A cover is wanted for the rear of a robot's large joint drive, 2,400 a year, to protect the driver board and hold it down. Taking the board's rear face as z = 0 and outward as positive, the board is 81.6 mm across and needs 3.7 mm of room behind it, air gap included, inside a 71 mm circle, where an encoder disc 29 mm across turns and reaches z = 2.3; the housing is 86 mm across and ends at z = -0.2, and M2.5 threads lie under the board at 60°, 180° and 300° on a 76 mm circle. Two cable sockets, 6 × 13 mm and 4.9 high, stand 18.3 mm from the middle at +30° and -30°, with their long sides across the radius, and must stay open to their plugs; in the centre the cover carries a plastic bush, 12.1 mm outside with a 15 mm flange, 1.1 thick, on its inner side, which guides a turning cable tube.

The cover is a shallow cup turned from 6061-T6, because rim, pocket and the bush's hole are all round. Only the windows and screw holes are milled.

The floor is 1.2 mm thick over a pocket 3.7 deep, so the outside lies at 4.9 mm, flush with the sockets. The floor clears the encoder disc by 1.4 mm, but the bush's flange under it clears the disc by only 0.3. The rim is 86 mm outside and 71 inside. It rests on the board's edge and stays 0.2 mm clear of the housing, so the three screws clamp the board and not the housing.

The screws are countersunk, so their heads lie flush. Each socket gets a window of 7 × 14 mm, 0.5 mm clear all round, with 2 mm corners for the cutter. The centre hole is 12 mm, which holds the 12.1 mm bush by a press fit; the bush's flange stops it from inside.

CAD program (CadQuery, mm):

```python
"""Large module lid, in the drive's coordinates: the board's rear face lies at z = -57.1, and outward is -z."""

import cadquery as cq

CLEAR = 2.9  # ISO 273 medium
SUNK_HEAD = 2.24  # ISO 10642, in diameters
TUBE_BUSH = 12
BOARD_ROOM, LID = 3.7, 1.2
LID_SCREW, LID_RIM, LID_TURNS = 2.5, 5.5, (60, 180, 300)
SOCKET_CIRCLE = 36.6
SOCKET_TURN = 30
BUS_THICK, BUS_WIDE = 6, 13

dia = 86
length = 62
lid_at = length - LID - BOARD_ROOM
plate = dia - 4
lid_circle = plate - LID_RIM - 0.5
well = plate - 2 * LID_RIM

LID_WINDOW = (BUS_THICK + 1, BUS_WIDE + 1, 2)

# The half section, revolved about z
lid = (
    cq.Workplane("XZ")
    .polyline([
        (well / 2, -lid_at),
        (dia / 2, -lid_at),
        (dia / 2, -length + 1),
        (dia / 2 - 1, -length),
        (TUBE_BUSH / 2, -length),
        (TUBE_BUSH / 2, -length + LID - 0.2),
        (TUBE_BUSH / 2 + 0.2, -length + LID),
        (well / 2, -length + LID),
    ])
    .close()
    .revolve(360, (0, 0, 0), (0, 1, 0))
)

# Windows for the sockets
windows = (
    cq.Workplane("XY", origin=(0, 0, -length))
    .polarArray(SOCKET_CIRCLE / 2, -SOCKET_TURN, 2 * SOCKET_TURN, 2)
    .rect(LID_WINDOW[0], LID_WINDOW[1])
    .extrude(LID)
    .edges("|Z")
    .fillet(LID_WINDOW[2])
)
lid = lid.cut(windows)

# Countersunk screw holes, from the outer face
outside = cq.Plane(origin=(0, 0, -length), xDir=(1, 0, 0), normal=(0, 0, -1))
result = (
    lid.copyWorkplane(cq.Workplane(outside))
    .polarArray(lid_circle / 2, LID_TURNS[0], 360, len(LID_TURNS))
    .cskHole(CLEAR, SUNK_HEAD * LID_SCREW, 90)
)
```
